- Number needed: 1,200 a year, four in each mower.
- Job: hold the bush in which one end of a deck-lift shaft turns, 26 degrees each way.
- Datum: the outer face of the frame's side plate, 3 mm thick, with a 28.3 mm hole on the shaft's axis.
- The bush is 16 x 20 mm and 22 long under a 26 x 2 mm flange. It is pressed in from inside the frame.
- The shaft ends 24.5 mm inside the datum, and needs 0.5 mm of play to the bush's flange.
- A shoulder screw with a 24 mm head enters from outside.
- Radial load up to 2.4 kN with the lift actuator stalled. Wet grass and dust.
- Opposite bushes must be in line after the frame is welded.

A 3 mm plate is far too thin to hold a 22 mm bush, so the boss gives the bush its length: 2400 / (16 x 22) = 7 MPa on the bronze. The play at the shaft's end sets the boss at 22 mm overall.

It is turned from S235 bar, which welds to the frame without trouble. A 28 mm spigot, 3 mm long, centres it in the plate's hole and ends flush outside. Behind it the body steps up to 35 mm. That shoulder sits against the plate's inner face and leaves an edge for the weld all round.

The bore is turned to 19 mm and finished at 20 mm, with 7.5 mm of wall then in the body and 4 in the spigot. It is reamed together with the opposite one after welding, since the heat pulls them out of line. A bore turned to 20 mm before welding would leave the reamer nothing to cut. The 19 mm leaves 0.5 mm a side, to be bored in line after welding and then reamed to 20 H7. Small chamfers at both ends lead the reamer and the bush in. They are 21 mm wide at their mouths, so that 0.5 mm of their depth is still there for the bush after reaming.

CAD program (FreeCAD, mm):

```python
"""Pivot boss."""

import FreeCAD as App
import Part
from FreeCAD import Vector

PLATE_T = 3
PIVOT_BOSS_D, PIVOT_BOSS_L, PIVOT_SPIGOT = 35, 22, 28
PIVOT_BUSH = (16, 20, 26, 22)
PIVOT_BORE = PIVOT_BUSH[1] - 1  # as turned; bored in line after welding, then reamed to 20 H7


def turned(profile):
    """Revolves a profile of (diameter, z) about Z."""
    points = [Vector(d / 2, 0, z) for d, z in profile]
    face = Part.Face(Part.makePolygon(points + points[:1]))
    return face.revolve(Vector(0, 0, 0), Vector(0, 0, 1), 360)


PIVOT_OUTSIDE = [(PIVOT_SPIGOT - 1, 0), (PIVOT_SPIGOT, 0.5), (PIVOT_SPIGOT, PLATE_T), (PIVOT_BOSS_D, PLATE_T), (PIVOT_BOSS_D, PIVOT_BOSS_L - 1), (PIVOT_BOSS_D - 2, PIVOT_BOSS_L)]
PIVOT_INSIDE = [(PIVOT_BUSH[1] + 1, PIVOT_BOSS_L), (PIVOT_BORE, PIVOT_BOSS_L - 1), (PIVOT_BORE, 1), (PIVOT_BUSH[1] + 1, 0)]

boss = turned(PIVOT_OUTSIDE + PIVOT_INSIDE)

result = boss
Part.show(result)
```
